- Long side wall of a wooden tissue box that stands on its walls' lower edges. 500 a year of this hand.
- Datum: middle of the length, table level, inner face. The opposite wall is 122 mm away.
- End walls butt against the inner face from 123.5 to 136.5 mm either side. The entry one starts 9.5 mm up. A top panel lies on all walls at 75 mm.
- A 3 mm board, 128.5 mm wide and centred, slides out lengthwise at the entry end, its underside 6 mm up. It carries 10 N, half of it here.
- Under its trailing end is a bar 6 mm high, reaching 6 mm past the inner face. Shut, it lies from 123.5 to 137.5 mm, inner corners cut 7 mm at 45°. It needs 1 mm of further inward travel.
- Posts 7.5 mm square fill both outer corners, 1 mm proud of face and end.
- Room for wall and 1 mm veneer: 24 mm.

The wall is pine, grain lengthwise, crosscut to 273 mm from planed board and routed.

Thickness comes from what is cut away. The posts need rebates 6.5 mm square outside, and the board needs a groove inside. A groove 3.5 mm deep and 3.3 mm wide leaves 0.25 mm at the board's edge and 0.3 mm on its face. In 13 mm, 3 mm of wood remains between groove and rebate. The 6 mm lip below hardly notices 5 N.

Groove and rebates run right through, so their cutters never stop in the wood. A 1 mm kerf runs 2.5 mm past each rebate's root and takes spare glue; at the closed end a second one, 2 mm deep from the lower edge, runs 2 mm from the same corner toward the inner face.

At the entry end a 45° mitre starts at 123.5 mm and leaves the bar its 1 mm of travel. It is cut 9.5 mm high, just past the groove.

The end walls offer only end grain to glue, so pins help: three 0.8 mm pilots at each end. One more pilot sits in the rim beside the mitre.

The part in CadQuery (millimetres):

```python
"""Lower wall. Long wall, rim on z = 0, outer face toward +y. y = 0 is mid-thickness: the brief's datum, the inner face, is at y = -6.5."""

import cadquery as cq

CAVITY_L = 247  # takes flat tissue cartons up to 243 x 118 x 64
WALL_T = 13
WALL_H = 75  # 66 clear over the bottom, for refills up to 64 high
PANEL_T = 3  # top panel and sliding bottom
FACING_T = 1
BODY_L = CAVITY_L + 2 * WALL_T
STRIP = 7.5
REBATE = STRIP - FACING_T
KERF_W = 1  # runs on past the rebate's root and takes spare glue
KERF_L = 2.5
CROSS_KERF_L = 2  # at the closed end
CROSS_KERF_D = 2  # from the rim, clear of the groove and the pins
PLAY = 0.5
FACE_PLAY = 0.3
LIP = 6  # from the rim to the groove
GROOVE_W = PANEL_T + FACE_PLAY
GROOVE_D = 3.5
ENTRY_Z = LIP + PANEL_T + PLAY  # the entry wall's edge leads the bottom to the grooves
PIN_D = 1
PILOT_D = 0.8  # for the pins that stand near end grain
PILOT_L = 6
WALL_PIN_X = CAVITY_L / 2 + 3 * PIN_D
WALL_PIN_Z = (20, 42, 64)
RIM_PIN_X = CAVITY_L / 2
STANDING = (True, True, False)

wall = cq.Workplane("XY").box(BODY_L, WALL_T, WALL_H, centered=STANDING)
rebates = (
    cq.Workplane("XY", origin=(0, (WALL_T - REBATE) / 2, 0))
    .rarray(BODY_L, 1, 2, 1)
    .rect(2 * REBATE, REBATE)
    .extrude(WALL_H)
)
kerfs = (
    cq.Workplane("XY", origin=(0, WALL_T / 2 - REBATE + KERF_W / 2, 0))
    .rarray(BODY_L, 1, 2, 1)
    .rect(2 * (REBATE + KERF_L), KERF_W)
    .extrude(WALL_H)
)
wall = wall.cut(rebates).cut(kerfs)

# Cross kerf at the closed end's rebate
cross_kerf = (
    cq.Workplane("XY")
    .center(REBATE - (BODY_L + KERF_W) / 2, WALL_T / 2 - REBATE)
    .slot2D(2 * CROSS_KERF_L, KERF_W, 90)
    .extrude(CROSS_KERF_D)
)
wall = wall.cut(cross_kerf)

# Groove for the bottom
groove = (
    cq.Workplane("XY", origin=(0, (GROOVE_D - WALL_T) / 2, LIP))
    .box(BODY_L, GROOVE_D, GROOVE_W, centered=STANDING)
)
wall = wall.cut(groove)

# Mitre of the lip, which takes the pull
mitre = (
    cq.Workplane("XY", origin=(CAVITY_L / 2, -WALL_T / 2, 0))
    .polyline([(0, 0), (WALL_T, 0), (WALL_T, WALL_T)])
    .close()
    .extrude(ENTRY_Z)
)
wall = wall.cut(mitre)

# Pilot for the pin behind the mitre
rim_pilot = cq.Workplane("XY").center(RIM_PIN_X, 0).circle(PILOT_D / 2).extrude(PILOT_L)
wall = wall.cut(rim_pilot)

# Pilots for the wall pins beside the rebates
wall_pilots = (
    cq.Workplane("XZ", origin=(0, WALL_T / 2, 0))
    .pushPoints([(end * WALL_PIN_X, z) for end in (-1, 1) for z in WALL_PIN_Z])
    .circle(PILOT_D / 2)
    .extrude(PILOT_L)
)
wall = wall.cut(wall_pilots)

result = wall
```
